At the tail of a drone, a video antenna screws onto an SMA socket, and this part holds that socket clear of the shell. It stands on a level sill and leans back by 25 degrees. Two 6 mm thick lugs on the shell stand behind it, each with a 3.4 mm hole. Measured along the lean from the front edge of the foot, the holes are 11.5 mm up and 12.5 mm either side of the middle, and the lugs' faces are 10 mm back.

The socket needs a 6.6 mm hole. It has an 8 mm hexagon under its shoulder and 10.5 mm of thread above, of which the nut takes 2 mm and the antenna needs 6 mm. Its lead comes from below. Crews tighten the antenna by hand, and it gets knocked in transport. Yearly quantity is 500.

Tightening the antenna must not turn the socket, so the socket's hexagon sits in a slot 8.3 mm wide. Only 2.5 mm of material lies above it: 10.5 - 2.5 - 2 leaves the 6 mm of thread that the antenna needs.

The mount is an upside-down U, 28.5 mm high and 10 mm thick. Its 11 mm gap is open below, so the socket goes in with its lead already attached. The legs spread from 30 mm at the top to 43 mm at the foot, for a steady stand, and the sole is cut at 25 degrees to lie flat on the sill.

Two heat-set M3 inserts in the rear face take screws through the lugs. I print it in PETG with the front face on the bed, so that a knock on the antenna bends the legs along their layers.

CAD program (CadQuery, mm):

```python
"""Antenna mount. Stands along its lean: its front face is y = 0."""

import math
import cadquery as cq

FIT = 0.2  # printed and moulded fits, a side
INSERT_D = 4
INSERT_HOLE = 5.5
BODY_W = 46
MAST_LEAN = 25
MAST_T = 10
MAST_H = 28.5
MAST_W = 43
MAST_TOP_W = 30
MAST_SLOT = 11
MAST_BAR = 5
MAST_SCREW_X = 12.5
MAST_SCREW_Z = 11.5
MAST_SCREWS = [(MAST_SCREW_Z, side * MAST_SCREW_X) for side in (-1, 1)]  # on ZX
SMA_HOLE = 6.6
SMA_AF = 8
SMA_WALL = 2.5  # its hexagon is keyed in a slot so far under the top, which leaves 6 of thread for the antenna


def both_sides(points):
    return [*points, *[(-x, y) for x, y in reversed(points) if x]]


half = [(MAST_SLOT / 2, MAST_H - MAST_BAR), (MAST_SLOT / 2, 0), (MAST_W / 2, 0), (MAST_TOP_W / 2, MAST_H)]
mast = (
    cq.Workplane("XZ")
    .polyline(both_sides(half))
    .close()
    .extrude(-MAST_T)
    .edges("|Y and >Z")
    .fillet(3)
)

# the sole lies level on the sill
sole = (
    cq.Workplane("YZ")
    .polyline([(0, 0), (MAST_T, 0), (MAST_T, MAST_T * math.tan(math.radians(MAST_LEAN)))])
    .close()
    .extrude(BODY_W, both=True)
)
mast = mast.cut(sole)

# keys the socket's hexagon
key = (
    cq.Workplane("XY", origin=(0, MAST_T / 2, MAST_H - SMA_WALL))
    .rect(SMA_AF + 1.5 * FIT, MAST_T)
    .extrude(-MAST_BAR)
)
mast = mast.cut(key)

mast = (
    mast.copyWorkplane(cq.Workplane("XY", origin=(0, MAST_T / 2, MAST_H)))
    .hole(SMA_HOLE, SMA_WALL)
    .copyWorkplane(cq.Workplane("ZX", origin=(0, MAST_T, 0)))
    .pushPoints(MAST_SCREWS)
    .cskHole(INSERT_D, INSERT_D + 0.6, 90, INSERT_HOLE)
)

result = mast
```
